A ventilated cabinet door hangs on two surface hinges. Their screws need threads on both sides: in the frame and behind the door's sheet. One part should serve both places.

- The hinges are 396 mm apart, middle to middle. Each leaf has two countersunk M5 holes, 22 mm apart, in line with the hinge, 17 mm from its pin and 11 mm from the leaf's far edge.
- Frame side: a profile slot with an 8.2 mm mouth and lips 4.3 mm thick. Behind them it is 20 mm wide, narrowing from 7 mm depth to 9.6 mm at its floor, 12.2 mm deep. The slot's end is open until the frame is closed.
- Door side: 1.5 mm sheet, with the screw line 12.5 mm from the outer face of a folded edge.
- The door weighs up to 8 kg and is 710 mm wide; someone may lean on its free edge with 200 N.
- Indoor air, 60 pieces a year.

Four loose nuts would have to be lined up blind inside the slot. A single bar holds all four threads at their pitch and can't turn, so I saw it from 12 x 5 mm mild steel flat, 444 mm long, and zinc-plate it.

The width passes the narrowing slot: 9.3 mm down, where the bar's back lies, the slot is still 15.4 mm wide. Behind the door it stays 6.5 mm from the outer face of the fold, clear of the bend.

The M5 threads lie 187 and 209 mm either side of the middle. Five millimetres of steel give six turns of thread. With the door's weight and a person leaning, each hinge is pulled by (80 x 0.355 + 200 x 0.71) / 0.396 = 430 N. With the door open at right angles, the upper hinge's frame leaf pries about its far edge, so its two screws bear 430 x 28 / 11 = 1095 N, or about 550 N each. That is 39 N/mm2 on the thread's 14.2 mm2, which is light work for M5.

CAD program (build123d, mm):

```python
"""Fan hinge bar."""

from collections import namedtuple
from build123d import *

def grid(dx, dy, about=(0, 0)):
    """The corners of a rectangle dx by dy; two points if one of the sizes is 0."""
    return sorted({(about[0] + i * dx / 2, about[1] + j * dy / 2) for i in (-1, 1) for j in (-1, 1)})


WIDTH, DEPTH = 1400, 1300
FRAME_Z, FRAME_HEIGHT = 110, 1700
CELL = 40
POST = 80
OPEN_X, OPEN_Y = WIDTH / 2 - POST, DEPTH / 2 - POST
FRAME_TOP = FRAME_Z + FRAME_HEIGHT
SILL_Z, LINTEL_Z = FRAME_Z + POST, FRAME_TOP - POST
SEAM_Z = 905
WAIST_Z = 806
WAIST_TOP = WAIST_Z + POST
MULLION_Y = 160
MULLION_FRONT, MULLION_REAR = MULLION_Y - CELL / 2, MULLION_Y + CELL / 2
HINGE_LEAF = (28, 48, 5)
HINGE_HOLES = (17, 22)
HINGE_BAR = (12, 5)
Bay = namedtuple("Bay", "left right bottom top")
Door = namedtuple("Door", "bay side hinges handle margin")
CONTROL_DOOR = Door(Bay(-OPEN_X, 0, SEAM_Z, LINTEL_Z), -1, 516, None, None)
WINDOW_DOOR = Door(Bay(0, OPEN_X, SEAM_Z, LINTEL_Z), 1, 516, (78, -12), 30)
ISOLATOR_DOOR = Door(Bay(-OPEN_X, 0, SILL_Z, SEAM_Z), -1, 486, None, None)
LOWER_DOOR = Door(Bay(0, OPEN_X, SILL_Z, SEAM_Z), 1, 486, (58, 0), None)
LOAD_DOOR = Door(Bay(-OPEN_Y, MULLION_FRONT, WAIST_TOP, LINTEL_Z), 1, 520, (26, -6), 33)
COATER_DOOR = Door(Bay(MULLION_REAR, OPEN_Y, WAIST_TOP, LINTEL_Z), -1, 678, (78, 0), 32)
FAN_DOOR = Door(Bay(-OPEN_Y, MULLION_FRONT, SILL_Z, WAIST_Z), 1, 396, (22, 6), None)
HINGE_BARS = {"Upper hinge bar": (CONTROL_DOOR, WINDOW_DOOR), "Lower hinge bar": (ISOLATOR_DOOR, LOWER_DOOR), "Mullion hinge bar": (LOAD_DOOR, COATER_DOOR), "Fan hinge bar": (FAN_DOOR,)}
CUT = Mode.SUBTRACT
CENTRE = ((0, 0),)


def across(axis, span):
    """The sketch plane of a feature that spans along axis; its coordinates are the other two, in x, y, z order."""
    return Plane.XZ.offset(-max(span)) if axis == "Y" else (Plane.YZ if axis == "X" else Plane.XY).offset(min(span))


def boss(d, span, at=CENTRE, axis="Z", mode=Mode.ADD):
    with BuildSketch(across(axis, span)) as outline:
        with Locations(*at):
            Circle(d / 2)
    extrude(outline.sketch, abs(span[1] - span[0]), mode=mode)


def holes(d, span, at=CENTRE, axis="Z"):
    boss(d, span, at, axis, CUT)


def pad(size, span, at=CENTRE, axis="Z", r=0, mode=Mode.ADD):
    with BuildSketch(across(axis, span)) as outline:
        with Locations(*at):
            RectangleRounded(*size, r) if r else Rectangle(*size)
    extrude(outline.sketch, abs(span[1] - span[0]), mode=mode)


def hinge_bar_length(piece):
    return max(door.hinges for door in HINGE_BARS[piece]) + HINGE_LEAF[1]


piece = "Fan hinge bar"

(wide, t), pitches = HINGE_BAR, {door.hinges for door in HINGE_BARS[piece]}
with BuildPart() as part:
    pad((wide, hinge_bar_length(piece)), (-t, 0))
    holes(5, (-t, 0), [p for pitch in pitches for hinge in grid(0, pitch) for p in grid(0, HINGE_HOLES[1], hinge)])

result = part.part
```
